- Upright post that carries a small robot arm above its table stand. Datum: centre of the lower end face.
- Below: the flat top of an 80 mm wide beam. Four M8 screws come up at (±20, ±20) and reach 18 mm into the post. Two 6 mm dowels at (34.8, 34.8) and (−34.8, −34.8) enter it by 10 mm. The post slides along the beam's slots on its loose screws, and the dowels are then driven up through 6.05 mm holes in the beam.
- Above: a 10 mm disc, held by four countersunk M8 screws at (±20, ±20) that reach 15 mm down. The disc's underside may lie 260 to 280 mm above the beam.
- The post passes a 96 mm wide slot in the table plate.
- Worst load, when the arm stops hard: 245 Nm about the post's axis or about 400 Nm of bending at its foot, with 270 N of weight. The bending is 245 Nm at the arm's shoulder, plus a sideways push of about 350 N there, 440 mm above the foot.
- Dry indoor use; 2,500 a year.

Both ends need four M8 threads on a 40 mm square, and an 80 × 80 slotted profile in 6063-T6 already has core holes there. I saw it to 268 mm and tap the 6.8 mm cores 21 mm deep, so there is no welding and no end plate. In bending, two screws pull against the other two across 40 mm: 400 / (2 × 0.04) = 5.0 kN each, on at least 15 mm of thread.

I don't leave the torque to friction. At the top, the countersunk heads centre themselves in the disc, and the four screws, 28.3 mm from the axis, can take 245 / (4 × 0.0283) = 2.2 kN each in shear. At the foot, the dowels sit 49.2 mm from the axis and take 245 / (2 × 0.0492) = 2.5 kN each. Over 6 × 10 mm that is about 41 MPa of bearing pressure. Their holes lie in the profile's corner channels, which are 5.2 mm square with 2 mm corner radii. A 6 mm reamer therefore cuts all the way round. Alone it would follow the channel, so a milling cutter first opens each hole to 5.8 mm in its true place. The holes are H7 and lie within a 0.06 mm zone, as do the beam's.

The two parts' spacings can differ by 0.12 mm. In a 6.05 mm hole in the beam, a dowel of up to 6.012 mm has as little as 0.038 mm of play, so the second dowel could jam. I therefore ask the beam's designer to open both its holes to 6.14 mm, which leaves at least 0.128 mm. The price is some slack: if a hard stop overcomes the screws' friction, the post can turn by up to 0.15 / 49.2 = 0.003 rad, or about 0.18°, before both dowels bear.

CAD program (CadQuery, mm):

```python
"""Column."""

import cadquery as cq

MODULE = 40
COLUMN = 268
SLOT, SLOT_LIP, SLOT_WIDTH, SLOT_DEPTH, CORE = 8.2, 4.5, 20, 12.2, 6.8
CORE_THREAD = 21
CHANNEL = 5.2
COLUMN_DOWEL = (6, 20)


def profile(length):
    """Slot 8 profile, two modules wide and two high."""
    slot = [(0, SLOT / 2), (-SLOT_LIP, SLOT / 2), (-SLOT_LIP, SLOT_WIDTH / 2), (-7, SLOT_WIDTH / 2), (-SLOT_DEPTH, 4.5)]
    slot += [(u, -v) for u, v in reversed(slot)]
    hollow = [(MODULE - 3, 7.5), (MODULE - 8, 7.5), (MODULE - 14, 13.5), (13.5, 13.5)]
    hollow += [(v, u) for u, v in reversed(hollow[:3])]
    hollow += [(-u, v) for u, v in reversed(hollow)]
    hollow += [(-u, -v) for u, v in hollow]
    channels = (
        cq.Sketch()
        .rarray(2 * (MODULE - CHANNEL), 2 * (MODULE - CHANNEL), 2, 2)
        .rect(CHANNEL, CHANNEL)
        .reset()
        .vertices()
        .fillet(2)
    )

    body = (
        cq.Workplane("XY")
        .rect(2 * MODULE, 2 * MODULE)
        .extrude(length)
        .edges("|Z")
        .fillet(4)
    )
    mouth = cq.Workplane("XY").polyline(slot).close().extrude(length)
    for a in (0, 90, 180, 270):
        for v in (-1, 1):
            body = body.cut(mouth.translate((MODULE, v * MODULE / 2, 0)).rotate((0, 0, 0), (0, 0, 1), a))
    body = body.cut(cq.Workplane("XY").polyline(hollow).close().extrude(length))
    body = body.cut(cq.Workplane("XY").rarray(MODULE, MODULE, 2, 2).circle(CORE / 2).extrude(length))
    # a dowel's reamer cleans it up all round
    return body.cut(cq.Workplane("XY").placeSketch(channels).extrude(length))


def post(length):
    threads = cq.Workplane("XY").rarray(MODULE, MODULE, 2, 2).circle(8 / 2).extrude(CORE_THREAD)
    return profile(length).cut(threads).cut(threads.translate((0, 0, length - CORE_THREAD)))


COLUMN_PINS = [(k * (MODULE - CHANNEL),) * 2 for k in (-1, 1)]  # in two corner channels; they take the base joint's torque

pins = cq.Workplane("XY").pushPoints(COLUMN_PINS).circle(COLUMN_DOWEL[0] / 2).extrude(COLUMN_DOWEL[1] / 2)

result = post(COLUMN).cut(pins)
```
